A comb that lifts and steps reagent strips hangs on two equal cranks turning together. Design the crank. Datum: the shaft's axis and the outer face of its bearing.

- Shaft: 7.99 mm diameter, with a flat 3.5 mm from the axis over its last 7 mm.
- The crank bears on the bearing's inner ring, 8 to 11 mm diameter, and must not touch the outer ring.
- The comb's bearing, 5 x 14 x 7 mm with a 0.5 mm shim, is clamped by an M5 x 14 screw 12.5 mm from the axis. Its seat lies 8 mm from the datum face.
- A reflective sensor 14 mm from the axis, on the bearing's side with its lens 0.5 mm behind the datum face, must find one position per turn, a quarter turn from the M5 screw.
- Room: 26 mm radius.
- Speed 180 degrees a second. A jam puts 0.5 N m on the crank, 40 N at the pin.
- 600 a year.

Bore and bearing face must run true to each other, so the crank is a turned disc with both made in one chucking. 6061-T6 is ample: 40 N on the M5 screw, 4 mm out at the bearing's middle, bends it by only 160 N mm.

The disc is 36 mm across and 7 mm thick. A boss 10.5 mm in diameter and 1 mm high touches only the inner ring and brings the total to the required 8 mm. The M5 thread at 12.5 mm leaves 3 mm to the rim.

An open 6 mm hole, 13 mm from the axis and square to the pin, is the sensor's mark: it covers radii of 10 to 16 mm, so the sensor at 14 mm sees it. The M5 thread covers radii of 10 to 15 mm: open at the back, it would pass the sensor once a turn too, with the screw's end 0.5 mm below the face, and could be taken for the mark. So it is blind, cut with a bottoming tap in a flat-bottomed hole 6 mm deep that leaves 1 mm of metal at the back. An M5 x 14 screw, less bearing and shim, would enter 6.5 mm and meet the bottom before it clamped the bearing, so the comb's designer is asked for an M5 x 12, which enters 4.5 mm. A radial M3 thread takes a set screw that bears on the shaft's flat. The crank is anodised with its bore plugged, as a coat 0.01 mm thick would narrow the bore by about 0.01 mm, which is all its play on the shaft.

The model, in FreeCAD:

```python
"""Crank. The boss at z = 0 bears on the bearing's inner ring; the pin lies on -x, and the open hole is the home mark."""

import FreeCAD as App
import Part
from FreeCAD import Vector

M3 = 3
M5 = 5
THROW = 12.5
CRANK_D = 36
CRANK_T = 7
CRANK_MARK = (13, 6)
CRANK_TAP = 6  # depth of the pin's thread, blind so that the sensor finds only the mark
SPINDLE_D = 8


def hole(point, direction, d, depth=20):
    """A hole's cylinder, from its point of entry along a direction."""
    return Part.makeCylinder(d / 2, depth, point, direction)


def turned(points):
    """Revolves a profile of radius and height about z."""
    wire = Part.makePolygon([Vector(r, 0, z) for r, z in points + points[:1]])
    return Part.Face(wire).revolve(Vector(0, 0, 0), Vector(0, 0, 1), 360)


CRANK_PROFILE = [(SPINDLE_D / 2, 0), (5.25, 0), (5.25, 1), (CRANK_D / 2, 1), (CRANK_D / 2, CRANK_T + 1), (SPINDLE_D / 2, CRANK_T + 1)]

crank = turned(CRANK_PROFILE)
crank = crank.cut(hole(Vector(-THROW, 0, CRANK_T + 1), Vector(0, 0, -1), M5, CRANK_TAP))
crank = crank.cut(hole(Vector(0, CRANK_MARK[0], CRANK_T + 1), Vector(0, 0, -1), CRANK_MARK[1]))
crank = crank.cut(hole(Vector(CRANK_D / 2, 0, 1 + CRANK_T / 2), Vector(-1, 0, 0), M3, CRANK_D / 2))

result = crank.removeSplitter()
Part.show(result)
```
